This piece covers the inside of a lid's skirt, on two opposite sides of a wafer box, so that no bare plastic faces the wafers. Measure depth down from the face of the foam pad under the lid's top, and distance from the box axis.

- Skirt: 87.3 mm from the axis at the pad, leaning outward by 1 degree, 174.7 mm long between its neighbours, with small corner radii. It ends 8.8 mm down.
- Two other linings butt between this piece and its opposite number.
- When the lid shuts, the base's linings come up from below. Their tops slope at 20 degrees, from 5.2 mm deep at 76.2 mm from the axis to 9.3 mm deep at 87.4 mm. Two of them also end 84 mm from the axis, beside this piece. Neither may be touched.
- It carries no load.
- Surface resistance 10^4 to 10^11 ohms; -20 to 60 °C.
- Peels out for replacement; nothing to cure.
- 20,000 a year.

Two clearances set the section. The linings that end 84 mm from the axis leave about 3.4 mm to the skirt, so 3 mm of foam passes them with 0.4 mm to spare. Downward, a strip as deep as the whole 8.8 mm skirt would run into the sloping tops below. At 7.5 mm it clears them by 0.7 mm and leaves only the last 1.3 mm of the skirt bare.

The length is 171 mm, which keeps the ends out of the skirt's rounded corners.

It is closed-cell conductive polyethylene foam, cut from tape-backed sheet with a steel-rule die. Four separate strips waste less sheet than one frame with an empty middle. The die's 0.5 mm corner radii are harmless here, and the tape holds the strip to the leaning skirt at once.

CAD program (CadQuery, mm):

```python
"""Long lid strip, drawn flat: its taped back is on z = 0, and its edge at the pad is at y = -3.75."""

import cadquery as cq

BOX = 180
CORNER_R = 4.5
DIE_R = 0.5
LID_STRIP_T, LID_STRIP_H = 3, 7.5  # they line the skirt, and clear the sloping tops of the base's linings by 0.7
LONG_LID_STRIP = BOX - 2 * CORNER_R
length = LONG_LID_STRIP
width = LID_STRIP_H
thickness = LID_STRIP_T

result = (
    cq.Workplane("XY")
    .box(length, width, thickness, centered=(True, True, False))
    .edges("|Z")
    .fillet(DIE_R)
)
```
